This part closes the gear side of a small servo motor and carries its panel mount. Sizes in mm; z from the servo's underside, x from mid-length.
- Case below: 40 × 20, top at z 22.4. A gear deck in it has its top at z 23.3, and tongues to z 24.3 that need a 38.1 × 18.1 opening.
- Bearing 6 × 12 × 3, pressed in at x −10, z 32.5; side load 280 N. Above it, two 0.1 washers and a 1 mm O-ring on the ⌀6 output shaft.
- Knurled bushes ⌀4.04 × 2.5 at x 1 and 10, from z 32.3. A ⌀2 pin through the first ends at z 34.9.
- Four 2 mm thread-forming screws from below at (±17.8, ±7.8), tips at z 31, clamp the deck. Two M1.6 screws from above at (−3.6, ±8.1).
- Gears: ⌀17.1 at x −10 up to z 29.6; ⌀14.5 at x 1 up to z 32.15, and below it ⌀15.4 up to z 24.5; ⌀15.1 at x 10 up to z 25.95, with its hub ⌀10.6 up to z 29.6 and pinion ⌀5 up to z 32.15.
- Panel top at z 26.5, opening 41 × 20.5, M4 screws on 48.2 × 10.
- Label 11.9 × 15 on top.
- 20,000 a year.

The cover has to locate a bearing and two pins, hold screw threads and take mounting loads, so I mould it in glass-filled nylon, which does all of that in one shot. The mould parts at the underside of the ears, and the skirt drafts 0.5° both ways from there.

The skirt stops at z 22.5, 0.1 above the case, while the corner bosses and two ledges reach the deck at 23.3. The screws therefore clamp the deck and not the case edge.

The bearing seat is 11.95, a press on the outer ring. The O-ring's gland is 7.65 across, which squeezes the 1 mm cord by 17% on a 6 mm shaft. The bosses round the two top screws end at z 30.3, clear of the large gear below.

The crown is cored out round the bushes, with a 1 mm rib along the middle, to avoid thick lumps that would sink. Round the bearing it has only four small core holes, and walls about 3 thick remain there, 2.5 times the usual 1.2. They can sink and pull the seat out of round, so the seat must be measured on the first mouldings and the mould corrected until it is round and to size. Each ear is 2.5 thick with one rib into the wall. The label lies in a recess 0.2 deep.

The model, in CadQuery:

```python
"""Top cover."""

import math
import cadquery as cq

CASE_L, CASE_W = 40, 20
CASE_Z, CASE_H = 5.4, 17
SEAM_Z = CASE_Z + CASE_H
RECESS_L, RECESS_W, RECESS_R = 38.1, 18.1, 1.3  # opening of the gear room; it takes the deck's tongues
LEAD_IN = 0.3
DRAFT = 0.5  # of long moulded walls
BOSS_DRAFT = 1
SCREW_X, SCREW_Y = 17.8, 7.8
SCREW_D = 2
SCREW_PILOT = 1.6
SCREW_LEAD_IN = 0.6
TOP_SCREW_X, TOP_SCREW_Y = -3.6, 8.1
SMALL_CLEAR = 1.8
CORNERS = [(sx * SCREW_X, sy * SCREW_Y) for sx in (-1, 1) for sy in (-1, 1)]
TOP_SCREWS = [(TOP_SCREW_X, sy * TOP_SCREW_Y) for sy in (-1, 1)]
MODULE_2, PINION_2_TEETH, WHEEL_3_TEETH = 0.4, 10, 35
MODULE_3, PINION_3_TEETH, OUTPUT_WHEEL_TEETH = 0.5, 11, 33
OUTPUT_X = -10
CENTRE_X = OUTPUT_X + MODULE_3 * (PINION_3_TEETH + OUTPUT_WHEEL_TEETH) / 2
FAR_X = CENTRE_X + MODULE_2 * (PINION_2_TEETH + WHEEL_3_TEETH) / 2  # the second bush
END_PLAY = 0.15  # over each gear; it takes up the scatter of the mouldings, so nothing is shimmed to fit
BUSH_SEAT = 4
BUSH_BORE = 2
BUSH_L = 2.5
COVER_L, COVER_W, COVER_R, COVER_EDGE = 40.3, 20.3, 1.1, 0.3
SHOULDER_Z, ROOF_Z = 33.9, 36.7
CROWN_X0, CROWN_X1, CROWN_W, CROWN_LEAN = -19.2, 18.3, 17.8, 14
CROWN_R0, CROWN_R1, CROWN_EDGE, CROWN_BLEND = 1.7, 3, 0.35, 0.25
SLOPE_X, SLOPE, SLOPE_BLEND = 3.4, 4.3, 25
BOSS_D, BOSS_TOP_D, BOSS_Z, BOSS_EDGE, BOSS_BLEND = 12, 10.4, 37.5, 1, 0.5
SHAFT_HOLE = 6.2
NOTCH_D, NOTCH_EDGE = 4.3, 0.2
EAR_L, EAR_W, EAR_R, EAR_Z, EAR_T, EAR_EDGE = 55, 18.6, 0.6, 26.5, 2.5, 0.25
EAR_HOLE, EAR_PITCH_X, EAR_PITCH_Y = 4.4, 48.2, 10  # standard servo mount
EAR_RIB_W, EAR_RIB_H, EAR_RIB_TOE = 1.1, 1.9, 24.7
LABEL_START, LABEL_L, LABEL_W, LABEL_R0, LABEL_R1 = 1.3, 11.9, 15, 1, 1.8
LABEL_RECESS = 0.2
LABEL_PLAY = 0.1
WALL, INSIDE_R = 1.2, 0.3  # of the mouldings
CEILING_Z, COVER_BUSH_Z = 32.5, 32.3
SKIRT_Z = SEAM_Z + 0.1  # the cover lands on the deck before its skirt meets the case, so the screws clamp the deck
CORNER_BOSS_R, SIDE_BOSS_R, SIDE_BOSS_Z, RIB_T, CROWN_ROOM_R = 2.1, 1.9, 30.3, 1, 2
LEDGE_L, LEDGE_T, BRIDGE_W = 4.6, 0.9, 3.5
CORES = [(8, 135, 1.7), (7.7, 160, 1.2)]  # pairs of core holes round the bearing: radius, angle, diameter
SLOPE_SIN, SLOPE_COS = math.sin(math.radians(SLOPE)), math.cos(math.radians(SLOPE))
SLOPE_PLANE = cq.Plane((SLOPE_X, 0, ROOF_Z), (SLOPE_COS, 0, -SLOPE_SIN), (SLOPE_SIN, 0, SLOPE_COS))
DECK_Z1 = 23.3
BEARING_D = 12
BEARING_W = 3
COVER_SEAT_D = BEARING_D - 0.05
UPPER_BEARING_Z = CEILING_Z
SHIM_T = 0.1
GLAND_D = 7.65
GLAND_L = 1.3
GLAND_Z = UPPER_BEARING_Z + BEARING_W + 2 * SHIM_T


def level(z):
    return cq.Workplane("XY", origin=(0, 0, z))


def hanging(z):
    """A level workplane that faces downward."""
    return cq.Workplane(cq.Plane((0, 0, z), (1, 0, 0), (0, 0, -1)))


def rounded(length, width, r):
    return cq.Sketch().rect(length, width).vertices().fillet(r)


def rounded_pad(x0, x1, width, r0, r1):
    """A rectangle from x0 to x1 with corner radii r0 and r1 at those ends."""
    return (
        cq.Sketch()
        .push([((x0 + x1) / 2, 0)])
        .rect(x1 - x0, width)
        .reset()
        .vertices("<X")
        .fillet(r0)
        .reset()
        .vertices(">X")
        .fillet(r1)
        .reset()
    )


def cones(z, places, r0, r1, height):
    """Cones standing at z, with radius r0 at the foot and r1 at the top."""
    return cq.Workplane("XY").newObject(
        [cq.Solid.makeCone(r0, r1, height, cq.Vector(x, y, z)) for x, y in places]
    )


def hanging_discs(z, places, r, depth, angle):
    """Discs extruded downward from z, narrowing by the angle of draft."""
    return cones(z - depth, places, r - depth * math.tan(math.radians(angle)), r, depth)


def crown(inset, z0, r0):
    """The raised roof of the top cover from z0 up, or with an inset the room under it."""
    lean = math.tan(math.radians(CROWN_LEAN))
    side, top = inset + (z0 - SHOULDER_Z) * lean, ROOF_Z - inset
    foot = rounded_pad(CROWN_X0 + side, CROWN_X1 - side, CROWN_W - 2 * side, r0, CROWN_R1)
    fall = CASE_L * math.tan(math.radians(SLOPE))
    blend = SLOPE_BLEND * math.tan(math.radians(SLOPE / 2))
    air = (
        cq.Workplane("XZ")
        .moveTo(-CASE_L, top)
        .lineTo(SLOPE_X - blend, top)
        .tangentArcPoint((SLOPE_X + blend * SLOPE_COS, top - blend * SLOPE_SIN), relative=False)
        .lineTo(SLOPE_X + CASE_L, top - fall)
        .lineTo(SLOPE_X + CASE_L, top + 1)
        .lineTo(-CASE_L, top + 1)
        .close()
        .extrude(CASE_W, both=True)
    )
    roof = level(z0).placeSketch(foot).extrude(top - z0, taper=CROWN_LEAN).cut(air)
    flanks = roof.faces().filter(lambda f: 0.1 < f.normalAt().z < 0.5)
    return flanks.edges().filter(lambda e: e.BoundingBox().zmin > z0 + 0.5).fillet(CROWN_EDGE)


crown_h = ROOF_Z - CEILING_Z

# Skirt, drafted both ways from the underside of the ears
parting = rounded(COVER_L, COVER_W, COVER_R)
cover = (
    level(EAR_Z)
    .placeSketch(parting)
    .extrude(SHOULDER_Z - EAR_Z, taper=DRAFT)
    .union(hanging(EAR_Z).placeSketch(parting).extrude(EAR_Z - SKIRT_Z, taper=DRAFT))
    .edges(">Z")
    .fillet(COVER_EDGE)
)

# Ears with their ribs and holes
ears = (
    level(EAR_Z)
    .placeSketch(rounded(EAR_L, EAR_W, EAR_R))
    .extrude(EAR_T, taper=BOSS_DRAFT)
    .edges(">Z")
    .fillet(EAR_EDGE)
)
root, foot = CASE_L / 2, EAR_Z + EAR_T
ribs = (
    cq.Workplane("XZ")
    .polyline([(-EAR_RIB_TOE, foot), (EAR_RIB_TOE, foot), (root, foot + EAR_RIB_H), (-root, foot + EAR_RIB_H)])
    .close()
    .extrude(EAR_RIB_W / 2, both=True)
)
ear_holes = level(EAR_Z).rarray(EAR_PITCH_X, EAR_PITCH_Y, 2, 2).circle(EAR_HOLE / 2).extrude(EAR_T)
cover = cover.union(ears).union(ribs).cut(ear_holes)

# Crown with its notches for the top screws, output boss and label recess
roof = crown(0, SHOULDER_Z, CROWN_R0).cut(
    hanging_discs(BOSS_Z, TOP_SCREWS, NOTCH_D / 2, BOSS_Z - SHOULDER_Z, 2)
)
roof = (
    roof.edges()
    .filter(
        lambda e: abs(e.Center().x - TOP_SCREW_X) < NOTCH_D / 2
        and e.Center().z > SHOULDER_Z + 0.1
        and e.geomType() != "LINE"
    )
    .fillet(NOTCH_EDGE)
)
boss = (
    cones(ROOF_Z, [(OUTPUT_X, 0)], BOSS_D / 2, BOSS_TOP_D / 2, BOSS_Z - ROOF_Z)
    .edges(">Z")
    .fillet(BOSS_EDGE)
)
cover = cover.union(roof).union(boss)
for z, blend in ((SHOULDER_Z, CROWN_BLEND), (ROOF_Z, BOSS_BLEND)):
    face = cover.faces("|Z").filter(lambda f: abs(f.Center().z - z) < 0.01).val()
    cover = cover.newObject(face.innerWires()[0].Edges()).fillet(blend)
label_outline = rounded_pad(
    LABEL_START - LABEL_PLAY,
    LABEL_START + LABEL_L + LABEL_PLAY,
    LABEL_W + 2 * LABEL_PLAY,
    LABEL_R0 + LABEL_PLAY,
    LABEL_R1 + LABEL_PLAY,
)
cover = cover.cut(
    cq.Workplane(SLOPE_PLANE).workplane(offset=-LABEL_RECESS).placeSketch(label_outline).extrude(1)
)

# Gear room; the crown is cored out from the top screws to the label's end, and has four core holes behind the bearing
room = (
    level(SEAM_Z)
    .placeSketch(rounded(RECESS_L, RECESS_W, RECESS_R))
    .extrude(CEILING_Z - SEAM_Z, taper=DRAFT)
    .edges(">Z")
    .fillet(INSIDE_R)
)
cored = cq.Workplane("YZ", origin=(TOP_SCREW_X + 0.3, 0, 0)).rect(CASE_L, 2 * CASE_L).extrude(CASE_L)
room = room.union(crown(WALL, CEILING_Z, CROWN_ROOM_R).intersect(cored))
for places, d in (
    ([(OUTPUT_X, 0)], BEARING_D),
    ([(CENTRE_X, 0), (FAR_X, 0)], BUSH_SEAT),
    (TOP_SCREWS, NOTCH_D - 0.2),
):
    room = room.cut(hanging_discs(ROOF_Z, places, d / 2 + WALL - 0.1, crown_h, BOSS_DRAFT))
spine = hanging(ROOF_Z).rect(CASE_L, RIB_T).extrude(crown_h, taper=BOSS_DRAFT)
bridge = (
    hanging(ROOF_Z)
    .center((OUTPUT_X + CENTRE_X) / 2, 0)
    .rect(CENTRE_X - OUTPUT_X, BRIDGE_W)
    .extrude(crown_h, taper=BOSS_DRAFT)
)
room = room.cut(spine).cut(bridge)
core_h = crown_h - WALL
for r, angle, d in CORES:
    x, y = OUTPUT_X + r * math.cos(math.radians(angle)), r * math.sin(math.radians(angle))
    core_top_r = d / 2 - core_h * math.tan(math.radians(BOSS_DRAFT))
    room = room.union(cones(CEILING_Z, [(x, y), (x, -y)], d / 2, core_top_r, core_h))

# Screw bosses; those in the corners, and a ledge at each top screw, press on the deck
corner_bosses = (
    cq.Sketch()
    .rarray(2 * (SCREW_X + CORNER_BOSS_R), 2 * (SCREW_Y + CORNER_BOSS_R), 2, 2)
    .rect(4 * CORNER_BOSS_R, 4 * CORNER_BOSS_R)
    .reset()
    .vertices()
    .fillet(CORNER_BOSS_R)
    .reset()
)
side_bosses = (
    hanging(ROOF_Z)
    .pushPoints([(x, y + math.copysign(SIDE_BOSS_R, y)) for x, y in TOP_SCREWS])
    .slot2D(4 * SIDE_BOSS_R, 2 * SIDE_BOSS_R, 90)
    .extrude(ROOF_Z - SIDE_BOSS_Z, taper=DRAFT)
)
ledges = (
    hanging(ROOF_Z)
    .pushPoints([(TOP_SCREW_X, -RECESS_W / 2), (TOP_SCREW_X, RECESS_W / 2)])
    .rect(LEDGE_L, 2 * LEDGE_T)
    .extrude(ROOF_Z - DECK_Z1, taper=DRAFT)
)
room = (
    room.cut(hanging(ROOF_Z).placeSketch(corner_bosses).extrude(ROOF_Z - DECK_Z1, taper=DRAFT))
    .cut(side_bosses)
    .cut(ledges)
)
cover = (
    cover.cut(room)
    .cut(cones(DECK_Z1, CORNERS, SCREW_PILOT / 2 + 0.05, SCREW_PILOT / 2 - 0.04, CEILING_Z - DECK_Z1))
    .cut(cones(DECK_Z1, CORNERS, SCREW_D / 2 + 0.05, SCREW_PILOT / 2, SCREW_LEAD_IN))
)

# Holes for the top screws
cover = cover.cut(
    cones(DECK_Z1, TOP_SCREWS, SMALL_CLEAR / 2 + 0.04, SMALL_CLEAR / 2 - 0.06, SHOULDER_Z - DECK_Z1)
)

# Seats of the MR126 bearing, the 6 x 1 O-ring and the bushes, each with a lead-in
output = [(OUTPUT_X, 0)]
for d, foot, top in ((COVER_SEAT_D, CEILING_Z, GLAND_Z), (GLAND_D, GLAND_Z, GLAND_Z + GLAND_L)):
    cover = cover.cut(level(CEILING_Z).pushPoints(output).circle(d / 2).extrude(top - CEILING_Z))
    cover = cover.cut(cones(foot, output, d / 2 + 0.2, d / 2, LEAD_IN))
cover = cover.cut(level(CEILING_Z).pushPoints(output).circle(SHAFT_HOLE / 2).extrude(BOSS_Z - CEILING_Z))
bushes = [(CENTRE_X, 0), (FAR_X, 0)]
cover = (
    cover.cut(
        level(CEILING_Z).pushPoints(bushes).circle(BUSH_SEAT / 2).extrude(COVER_BUSH_Z + BUSH_L - CEILING_Z)
    )
    .cut(cones(CEILING_Z, bushes, BUSH_SEAT / 2 + 0.2, BUSH_SEAT / 2, LEAD_IN))
    .cut(
        level(COVER_BUSH_Z)
        .pushPoints([(CENTRE_X, 0)])
        .circle(BUSH_BORE / 2 + 0.2)
        .extrude(BUSH_L + 2 * END_PLAY)
    )
)

result = cover
```
